- Lower deck of a small racing quadcopter: it ties four arms together and carries the electronics.
- Datum: craft's centre, nose toward -y.
- Arms stand on the upper face along the four diagonals. Each has two M2 screws, 7.5 mm either side of the diagonal, 45.5 mm out.
- In flight each arm pulls its screw pair outward with 25 N.
- Control boards: four M3 screws on a 30.5 mm square about the centre.
- A capacitor is staked by a resin bead at x ±4, y 37.5 to 43.
- A receiver is taped down over 14 x 8 mm at (14.5, -28.5).
- Two 4 mm battery leads, at x ±7.8, are tied down at y 47 by a cable tie round the plate, and run on aft.
- Outdoors, dry; hard landings. Every gram counts.
- 5,000 a year.

The plate works mostly in its own plane, so a flat sheet is enough. I cut it from 1.6 mm FR4 as a circuit board, with every hole and slot made in the same job.

Each screw pulls with 12.5 N, which on 2 x 1.6 mm is 4 MPa of bearing pressure. The corners are cut square to the arms and leave 1.8 mm of edge outside the 2.2 mm holes. That is ample in flight and the first place to look after a crash.

At the tail a tab 36 mm wide runs back to y 66, so the tie can go round plate and leads together. The sides curve in to 75 mm at the waist.

Round holes of 15, 11 and 6 mm and three lengthwise slots take out about 1,060 mm², or 3 g. The rear 15 mm hole ends at y 37, half a millimetre short of the resin bead. A short slot crosses the nose.

The part in CadQuery (millimetres):

```python
"""Base plate."""

import math
import cadquery as cq

PLATE_T = 1.6
SCREW_Y = 7.5
BASE_SCREW_R = 45.5
FRAME_HOLE_D = 2.2
ROTORS = {"front left": (315, -1, 90, 10, 140), "front right": (225, 1, 94, 53, 67),
          "rear right": (135, -1, 120, 8, 49), "rear left": (45, 1, 55, 65, 52)}
ARM_ANGLES = [rotor[0] for rotor in ROTORS.values()]
BASE_OUTLINE = [(12, -48.5, 3), (18.5, -41.5, 3), (27, -41.5, 1), (41.5, -27, 1),
                (41.5, 27, 1), (27, 41.5, 1), (18, 41.5, 3), (18, 66, 5)]
BASE_WAIST = 37.5
BASE_END_HOLE_Y, BASE_END_HOLE_D = 29.5, 15
BASE_SIDE_HOLE, BASE_SIDE_HOLE_D = (30, 14.3), 11
BASE_WAIST_HOLE_X, BASE_WAIST_HOLE_D = 31, 6
BASE_SLOT_W, BASE_SLOT_X, BASE_SIDE_SLOT_L, BASE_MID_SLOT_L = 4, 17, 21, 28
NOSE_SLOT_Y, NOSE_SLOT_L, NOSE_SLOT_W = -43.5, 11, 2.5
STACK_PITCH = 30.5
STACK_HOLE_D = 3.2


def arm_screws(radius):
    points = []
    for angle in ARM_ANGLES:
        c, s = math.cos(math.radians(angle)), math.sin(math.radians(angle))
        for side in (-1, 1):
            y = side * SCREW_Y
            points.append((radius * c - y * s, radius * s + y * c))
    return points


def corners(body, x, y):
    return body.edges("|Z").filter(
        lambda e: math.hypot(abs(e.Center().x) - x, e.Center().y - y) < 0.01)


half = [point[:2] for point in BASE_OUTLINE]
nose, tail = half[:4], half[4:]
plate = (
    cq.Workplane("XY")
    .polyline([(-x, y) for x, y in reversed(nose)] + nose)
    .threePointArc((BASE_WAIST, 0), tail[0])
    .polyline(tail[1:] + [(-x, y) for x, y in reversed(tail)], includeCurrent=True)
    .threePointArc((-BASE_WAIST, 0), (-nose[-1][0], nose[-1][1]))
    .close()
    .extrude(PLATE_T)
)
for x, y, radius in BASE_OUTLINE:
    plate = corners(plate, x, y).fillet(radius)

plate = (
    plate.faces(">Z").workplane(origin=(0, 0, 0))
    .pushPoints([(0, -BASE_END_HOLE_Y), (0, BASE_END_HOLE_Y)])
    .hole(BASE_END_HOLE_D)
    .rarray(2 * BASE_SIDE_HOLE[0], 2 * BASE_SIDE_HOLE[1], 2, 2)
    .hole(BASE_SIDE_HOLE_D)
    .pushPoints([(-BASE_WAIST_HOLE_X, 0), (BASE_WAIST_HOLE_X, 0)])
    .hole(BASE_WAIST_HOLE_D)
    .pushPoints([(-BASE_SLOT_X, 0), (BASE_SLOT_X, 0)])
    .slot2D(BASE_SIDE_SLOT_L, BASE_SLOT_W, 90)
    .cutThruAll()
    .pushPoints([(0, 0)])
    .slot2D(BASE_MID_SLOT_L, BASE_SLOT_W, 90)
    .cutThruAll()
    .pushPoints([(0, NOSE_SLOT_Y)])
    .slot2D(NOSE_SLOT_L, NOSE_SLOT_W)
    .cutThruAll()
    .pushPoints(arm_screws(BASE_SCREW_R))
    .hole(FRAME_HOLE_D)
    .rarray(STACK_PITCH, STACK_PITCH, 2, 2)  # for the board stack
    .hole(STACK_HOLE_D)
)

result = plate
```
